This piece joins the palm of a prosthetic hand to its hand-turned wrist. Heights are from the face on which the palm stands, upward positive.

- Two palm plates stand on that face, 35 mm long, with their inner faces 22 mm apart. Each has 3.4 mm holes for M3 screws at x = ±10, height 4.5 mm.
- It turns in a bronze bush of 24 mm bore, from -8.6 to -15.5 mm.
- A friction ring with an M30 x 1 internal thread, 44 mm outside, works between -3.6 and -7.6 mm. Fingers must be able to grip it.
- A retaining plate closes the lower end at -15.5 mm, with three 2.9 mm holes on an 18.5 mm circle.
- A 12 mm cable bundle in a sleeve of 0.5 mm wall passes through the middle.
- Load: 45 N sideways, 166 mm above the face. Some sweat.
- 20 a year.

Nearly everything here is round and shares one axis, so I turn it from 6061 aluminium bar and mill only the top. At the journal the load makes 45 N x 174 mm = 7.8 N m. On a 24 mm tube with a 13 mm bore that is about 6 MPa, leaving the screw holes aside, so for strength steel would only add mass.

The top becomes a block of 34 x 22 x 8 mm that fills the gap between the plates. M3 threads enter it from both sides and leave 2 mm of wall to the bore. The disc under it is 43 mm across, so the ring stands half a millimetre proud for the fingers.

Below come a 28.4 mm relief for the thread's run-out, the M30 x 1 thread, and a journal 0.04 mm under the bush. Three M2.5 threads in the lower end sit midway in the journal's wall, with 1.5 mm on each side.

Left bare, aluminium this soft scores in a bronze bush and corrodes against it in sweat. Stainless steel would stand both, but weigh 105 g where this piece weighs 36 g, so I keep the aluminium and give the journal 0.025 mm of hard anodising. Half of that layer grows outward, which adds 0.025 mm to the diameter, so the journal is turned to 23.935 mm to finish at 23.96 mm, the size in the model. All threads are masked in the bath: the layer would tighten them, and one of the M3 screws earths the wrist's metal through its thread.

The model, in CadQuery:

```python
"""Wrist base."""

import math
import cadquery as cq


def polar(origin, radius, degrees):
    return (origin[0] + radius * math.cos(math.radians(degrees)), origin[1] + radius * math.sin(math.radians(degrees)))


def ring_of(radius, count, first=0, origin=(0, 0)):
    return [polar(origin, radius, first + k * 360 / count) for k in range(count)]


RUN = 0.04  # play of a journal, off the shaft
LEAD = 0.3  # lead-in of seats and shaft ends
CORE = {1.6: 1.25, 2: 1.6, 2.5: 2.05, 3: 2.5}  # tap drills
INNER = 11
BASE_SCREWS = [(-10, 4.5), (10, 4.5)]
TAP_DEPTH = 8
DISC_D, DISC_T, TENON_L, TENON_H, WRIST_BORE = 43, 2.5, 34, 8, 13
WRIST_THREAD, WRIST_THREAD_END, WRIST_JOURNAL = 30, -8.3, 24
CUP_END = -15.5
RETAINER_SCREWS = ring_of(9.25, 3, 90)


def stepped(steps, inside=False):
    """Radius and height along a row of (diameter, from, to), with the edges broken."""
    points, way = [], 1 if inside else -1
    for k, (d, z0, z1) in enumerate(steps):
        for z, other, inward in ((z0, k - 1, 1), (z1, k + 1, -1)):
            rise = way * (steps[other][0] - d) / 2 if 0 <= other < len(steps) else 2 * LEAD
            edge = min(LEAD, rise / 2, (z1 - z0) / 3)
            points += [(d / 2 + way * edge, z), (d / 2, z + inward * edge)][::inward] if edge > 0.1 else [(d / 2, z)]
    return points


def tapped(plane, origin, points, d, depth, core_depth):
    """Threads and their deeper core holes, as a body to cut away."""
    return (
        cq.Workplane(plane, origin=origin)
        .pushPoints(points).circle(d / 2).extrude(depth)
        .pushPoints(points).circle(CORE[d] / 2).extrude(core_depth)
    )


# The journal is drawn as hard anodised, 0.025 thick: it is turned 0.025 smaller in diameter. All threads are masked
WRIST_BASE = stepped([(WRIST_JOURNAL - RUN, CUP_END, WRIST_THREAD_END), (WRIST_THREAD, WRIST_THREAD_END, -DISC_T - 2),
                      (WRIST_THREAD - 1.6, -DISC_T - 2, -DISC_T), (DISC_D, -DISC_T, TENON_H)])
WRIST_BASE_BORE = stepped([(WRIST_BORE, CUP_END, TENON_H)], True)

base = (
    cq.Workplane("XZ")
    .polyline(WRIST_BASE + WRIST_BASE_BORE[::-1]).close()
    .revolve(360, (0, 0, 0), (0, 1, 0))
)
around_tenon = cq.Workplane("XY").circle(DISC_D).rect(TENON_L, 2 * INNER).extrude(TENON_H)
base = base.cut(around_tenon)

tenon_holes = tapped("XZ", (0, INNER, 0), BASE_SCREWS, 3, TAP_DEPTH, INNER)
for turn in (0, 180):
    base = base.cut(tenon_holes.rotate((0, 0, 0), (0, 0, 1), turn), clean=False)

base = base.cut(tapped("XY", (0, 0, CUP_END), RETAINER_SCREWS, 2.5, 6, 7.5), clean=False)

result = base
```
